The nose of a drone's 80 g canopy is held by a rubber socket, and this part is what the socket grips until a hand, or the parachute's line, pulls it off. It is fixed on a flat plate by two M3 screws 10 mm apart across the aircraft; measured from the point midway between them on the plate's top, the socket's mouth is 19.1 mm ahead and 8.5 mm up, its axis rising forward at 45°, with a bore of 3 mm for the first 5.5 mm and 4.2 mm beyond. A post's edge stands 11 mm behind the screws. The canopy comes off at every folding, outdoors, and 1,500 are needed a year.

The part has to hold a small barb on a raised, slanted end and stand repeated pulling. For a barb this thin I choose metal, and I cut it from 2 mm stainless 304 sheet by laser and bend it once, by 45°.

The foot is 14 × 20 mm, reaches 6.3 mm behind the screws and so clears the post. From the bend a blade 12 mm wide runs up to the socket's mouth, where its shoulders stop the rubber. Beyond them a neck 2.6 mm wide fills the 3 mm bore. The barb begins 5.5 mm in, just where the bore opens, and is 3.8 mm across, so it must stretch the rubber to pass either way. Both its flanks slope: one leads it in, the other lets it out under a firm pull. The bend's inner radius is 2 mm, equal to the sheet.

With the square edges that the laser leaves, the neck would measure 3.3 mm from corner to corner in the 3 mm bore, and such corners would cut the rubber as it is pulled over them. So I have the blank tumbled before it is bent, until the edges of shoulders, neck and barb are rounded by 0.3 mm, which brings the neck down to 3.0 mm across its corners. The outline's own corners, from the neck's root to the tip, have a radius of 0.5 mm, so that the rounding runs on without a break.

The part in FreeCAD (millimetres):

```python
"""Canopy tongue. x points forward and z up. The origin is where the middle planes of foot and blade meet,
11.7 mm ahead of the screws and 1 mm above the plate's top."""

import math
import FreeCAD as App
import Part
from FreeCAD import Vector

DRAFT = 1
EDGE_BREAK = 0.3
M3_HOLE = 3.2
FRAME_T = 2.5
ARM_Z = 186
ROOT_H = 34
UPPER_Z = ARM_Z + ROOT_H / 2
UPPER_TOP = UPPER_Z + FRAME_T
CANOPY_SHAPE = [(-88, 45, 180, 219, 3, 196), (-39, 52, 174, 227, 2.8, 194), (0, 57, 166, 232, 2.6, 191), (45, 65, 154, 239, 2.4, 187), (90, 74, 142, 249, 2.2, 186),
                (132, 79, 136, 255, 2.2, 187), (150, 80, 135, 256, 2.2, 188), (258, 80, 135, 255, 2.2, 188)]
CANOPY_NOSE = 90
CANOPY_WALL = 1.2
CANOPY_PULL = 45  # the canopy draws off its tongue forward and upward
BARB_D = 3.8
TONGUE_T, TONGUE_W, TONGUE_NECK, TONGUE_FOOT, TONGUE_SCREWS = 2, 12, 2.6, (14, 20), [(207, -5), (207, 5)]
TONGUE_R = 0.5  # corners in the outline of neck and barb
SOCKET_H = 18.5
SOCKET_GRIP = 5.5


def around(r, angle, centre=(0, 0)):
    return (centre[0] + r * math.cos(math.radians(angle)), centre[1] + r * math.sin(math.radians(angle)))


def lean(height, angle=DRAFT):
    return height * math.tan(math.radians(angle))


def outline(corners):
    """A face through corners (x, y, radius)."""
    points = [Vector(x, y, 0) for x, y, r in corners]
    bends = []
    for i, corner in enumerate(points):
        r = corners[i][2]
        back = (points[i - 1] - corner).normalize()
        ahead = (points[(i + 1) % len(points)] - corner).normalize()
        half = back.getAngle(ahead) / 2
        reach = r / math.tan(half)
        middle = corner + (back + ahead).normalize() * (r / math.sin(half) - r) if r else None
        bends.append((corner + back * reach, middle, corner + ahead * reach))
    edges = []
    for (start, middle, end), following in zip(bends, bends[1:] + bends[:1]):
        if middle is not None:
            edges.append(Part.Arc(start, middle, end).toShape())
        edges.append(Part.LineSegment(end, following[0]).toShape())
    return Part.Face(Part.Wire(edges))


def slab(face, thickness):
    """A face in XY thickened evenly to both sides."""
    return face.translated(Vector(0, 0, -thickness / 2)).extrude(Vector(0, 0, thickness))


def both_halves(half):
    return [(x, -y, r) for x, y, r in half] + half[::-1]


BROW = (CANOPY_NOSE - CANOPY_WALL, CANOPY_SHAPE[-1][3] - CANOPY_SHAPE[-1][5] - CANOPY_WALL)  # half axes of the nose's inside
BROW_WAY = math.degrees(math.atan2(BROW[1] * lean(1, CANOPY_PULL), BROW[0]))
BROW_AT = (CANOPY_SHAPE[-1][0] - CANOPY_NOSE + around(BROW[0], BROW_WAY)[0], CANOPY_SHAPE[-1][5] + around(BROW[1], BROW_WAY)[1])
SOCKET_MOUTH = around(-SOCKET_H - 0.2, CANOPY_PULL, BROW_AT)
TONGUE_L = (SOCKET_MOUTH[1] - UPPER_TOP - TONGUE_T / 2) / math.sin(math.radians(CANOPY_PULL))
TONGUE_X = around(-TONGUE_L, CANOPY_PULL, SOCKET_MOUTH)[0]


def barb(neck, root):
    """Half width and height of a barb that leads in both ways, from its root on the neck to its tip."""
    return [(neck / 2, root), (BARB_D / 2, root + 1.5), (BARB_D / 2, root + 2.5), (neck / 2 - EDGE_BREAK, root + 4)]


def tongue_edge():
    """Length from the bend and half width along the tongue's slanted blade."""
    return [(TONGUE_L, TONGUE_W / 2), (TONGUE_L, TONGUE_NECK / 2), *[(along, half) for half, along in barb(TONGUE_NECK, TONGUE_L + SOCKET_GRIP)]]


knee = 2 * TONGUE_T

# Bend between foot and blade, drawn from the side
side = TONGUE_T / 2
knee_end = around(knee, CANOPY_PULL)
bend = slab(outline([(-knee, -side, 0),
                     (lean(side, CANOPY_PULL / 2), -side, 1.5 * TONGUE_T + side),
                     (*around(-side, CANOPY_PULL + 90, knee_end), 0),
                     (*around(side, CANOPY_PULL + 90, knee_end), 0),
                     (-lean(side, CANOPY_PULL / 2), side, 1.5 * TONGUE_T - side),
                     (-knee, side, 0)]), TONGUE_W)
bend = bend.rotated(Vector(0, 0, 0), Vector(1, 0, 0), 90)

# Foot with its screw holes
foot = slab(outline(both_halves([(-knee - TONGUE_FOOT[0], TONGUE_FOOT[1] / 2, 3), (-knee, TONGUE_FOOT[1] / 2, 3)])), TONGUE_T)
for x, y in TONGUE_SCREWS:
    foot = foot.cut(Part.makeCylinder(M3_HOLE / 2, 2 * TONGUE_T, Vector(x - TONGUE_X, y, -TONGUE_T)))

# Slanted blade with neck and barb
blade = App.Placement(Vector(0, 0, 0), App.Rotation(Vector(0, 1, 0), -CANOPY_PULL))
tip = slab(outline(both_halves([(*p, TONGUE_R * (p[1] < TONGUE_W / 2)) for p in [(knee, TONGUE_W / 2), *tongue_edge()]])), TONGUE_T)
tongue = bend.multiFuse([foot, tip.transformed(blade.toMatrix())]).removeSplitter()

# Tumbling rounds every edge; it is drawn where the rubber touches, from the shoulders to the tip
to_blade = blade.inverse()
rounded = []
for e in tongue.Edges:
    p = to_blade.multVec(e.CenterOfMass)
    if p.x > TONGUE_L - 0.1 and abs(p.z) > TONGUE_T / 4:
        rounded.append(e)
tongue = tongue.makeFillet(EDGE_BREAK, rounded)

result = tongue
Part.show(result)
```
